Two M6 bolts pass down through a thin-skinned wing and hold its rear to the fuselage. Inside the wing, this part takes their pull to the two root ribs. Datum: midway between the bolts, on the inner face of the lower skin, x forward.

- Bolts at 76 mm each side, 500 N each. Heads are 10.5 mm across and 3.3 mm high, on washers of 18 x 1.6 mm, and must stay inside the wing.
- Root ribs: 6 mm plywood, inner faces 123 mm each side.
- Height between the skins: 20.5 mm at x 34, 12 mm at the bolts, 8 mm at x -14.
- Room from x -25 to x 35.
- Both skins need support where the bolts clamp.
- One per aircraft, 100 aircraft a year.

Filling the wing's whole height supports both skins and gives the deepest beam. That asks for a tapered solid, so I saw beech to size and rout it, 246 mm long and 48.5 mm from front to rear.

Each bolt has a 6.6 mm hole with an 18.5 mm counterbore for the washer. The counterbore leaves 6 mm of wood. Washer and head then end at 6 + 1.6 + 3.3 = 10.9 mm, inside the 12 mm of height.

A slot of 112 x 26 mm lightens the middle. There the bending is 500 N x 47 mm = 23.5 N m, and the two remaining bars see about 30 MPa, a third of what beech bears.

Two holes in each end, 4.1 mm across and 15 mm deep, take dowels through the root ribs. They stand 2 mm and 22 mm ahead of the bolts, so the rear dowel carries nearly all: 500 N x 22 / 20 = 550 N, and the front one 50 N the other way. On 4 x 6 mm of rib the 550 N press with 23 MPa, which the plywood bears.

The model, in CadQuery:

```python
"""Bolt beam."""

import math
import cadquery as cq


class Panel:
    def __init__(self, root, tip, sweep, length, thick, camber, wall, edge):
        self.root, self.tip = root, tip  # chords
        self.sweep = sweep  # of the leading edge
        self.length = length
        self.thick, self.camber = thick, camber  # shares of the chord
        self.wall = wall
        self.edge = edge  # half the trailing edge's thickness, at the root


GLUE = 0.12
CENTRE = Panel(394, 394, 0, 496, 0.13, 0.04, 1.2, 1.2)
WING_BOLT_X, WING_BOLT_Y = -352, 76
BEAM_X, BEAM_DOWELS_X, BEAM_DOWEL, BEAM_UNDER, BEAM_BORES = (-366, -317.5), (-330, -350), (4, 20), 6, (6.6, 18.5)  # takes both bolts to the root ribs
CENTRE_RIBS = [(123, 6), (170, 3), (260, 3), (337, 3), (414, 3), (490, 6)]  # inboard face and thickness; close, since this skin takes the booms' torque


def solve(function, low, high):
    """Where a function passes zero between two values."""
    for _ in range(40):
        middle = (low + high) / 2
        low, high = (middle, high) if (function(middle) > 0) == (function(low) > 0) else (low, middle)
    return low


def blind_hole(at, inward, diameter, depth):
    """It ends in the drill's point."""
    return (
        cq.Workplane("XY", origin=at.toTuple())
        .polyline([(0, 0), (diameter / 2, 0), (diameter / 2, inward * depth), (0, inward * (depth + 0.3 * diameter))])
        .close()
        .revolve(360, (0, 0), (0, 1))
    )


def chord(p, y):
    return p.root + (p.tip - p.root) * y / p.length


def foil_point(p, y, s, side, inset=0.0):
    def on_skin(u):
        t = u * u
        half = 5 * p.thick * (0.2969 * u - 0.126 * t - 0.3516 * t ** 2 + 0.2843 * t ** 3 - 0.1036 * t ** 4)  # NACA four-digit section
        mean = p.camber * (1 - ((t - 0.4) / (0.4 if t < 0.4 else 0.6)) ** 2)
        return cq.Vector(-p.sweep * y / p.length - t * chord(p, y), y, (mean + side * (half + t * p.edge / p.root)) * chord(p, y))

    root = math.sqrt(s)
    run = (on_skin(root + 1e-5) - on_skin(root - 1e-5)).normalized()
    return on_skin(root) + cq.Vector(-run.z, 0, run.x) * (inset * side)


def foil_z(p, x, y, side, inset=0.0):
    return foil_point(p, y, solve(lambda s: foil_point(p, y, s, side, inset).x - x, 0, 1.05), side, inset).z


def on_skin(p, x, y, side, lift=0.0):
    """Tangent to the skin, with z upward."""
    front, back = (cq.Vector(x + d, y, foil_z(p, x + d, y, side)) for d in (1, -1))
    run = (front - back).normalized()
    up = cq.Vector(-run.z, 0, run.x)
    return cq.Plane((front + back) * 0.5 + up * lift, run, up)


UNDER_PAD = CENTRE.wall + 0.08
BEAM_AT = on_skin(CENTRE, WING_BOLT_X, 0, -1, UNDER_PAD)
BEAM_DOWELS = [(x, CENTRE_RIBS[0][0], sum(foil_z(CENTRE, x, 0, side) for side in (1, -1)) / 2) for x in BEAM_DOWELS_X]


def under_lid(x):
    return foil_z(CENTRE, x, 0, 1, CENTRE.wall + GLUE)


BETWEEN_ROOT_RIBS = 2 * (CENTRE_RIBS[0][0] - 0.1)


def in_beam(x, y, z):
    return BEAM_AT.toLocalCoords(cq.Vector(x, y, z))


def beam_section():
    """It fills the wing between the skins: x and z from where its bolts leave the lower one."""
    back, front = BEAM_X
    top = [in_beam(x, 0, under_lid(x)) for k in range(4) for x in [front + (back - front) * k / 3]]
    return [*((in_beam(x, 0, foil_z(CENTRE, x, 0, -1)).x, 0) for x in BEAM_X), *((q.x, q.z) for q in top)]


BEAM_DOWEL_DEEP = BEAM_DOWEL[1] - CENTRE_RIBS[0][1] + 1
BEAM_WINDOW, BEAM_MIDDLE = (112, 26), sum(BEAM_X) / 2 - WING_BOLT_X
BOLTS = [(0, WING_BOLT_Y), (0, -WING_BOLT_Y)]

beam = (
    cq.Workplane("XZ")
    .polyline(beam_section())
    .close()
    .extrude(BETWEEN_ROOT_RIBS / 2, both=True)
    .copyWorkplane(cq.Workplane("XY"))
    .pushPoints(BOLTS)
    .circle(BEAM_BORES[0] / 2)
    .cutBlind(30)
    .copyWorkplane(cq.Workplane("XY", origin=(0, 0, BEAM_UNDER)))
    .pushPoints(BOLTS)
    .circle(BEAM_BORES[1] / 2)
    .cutBlind(30)
    .copyWorkplane(cq.Workplane("XY", origin=(BEAM_MIDDLE, 0, 0)))
    .slot2D(*BEAM_WINDOW, 90)
    .cutBlind(30)
)
for x, y, z in BEAM_DOWELS:
    for j in (1, -1):
        beam = beam.cut(blind_hole(in_beam(x, j * y, z), -j, BEAM_DOWEL[0] + 0.1, BEAM_DOWEL_DEEP))

result = beam
```
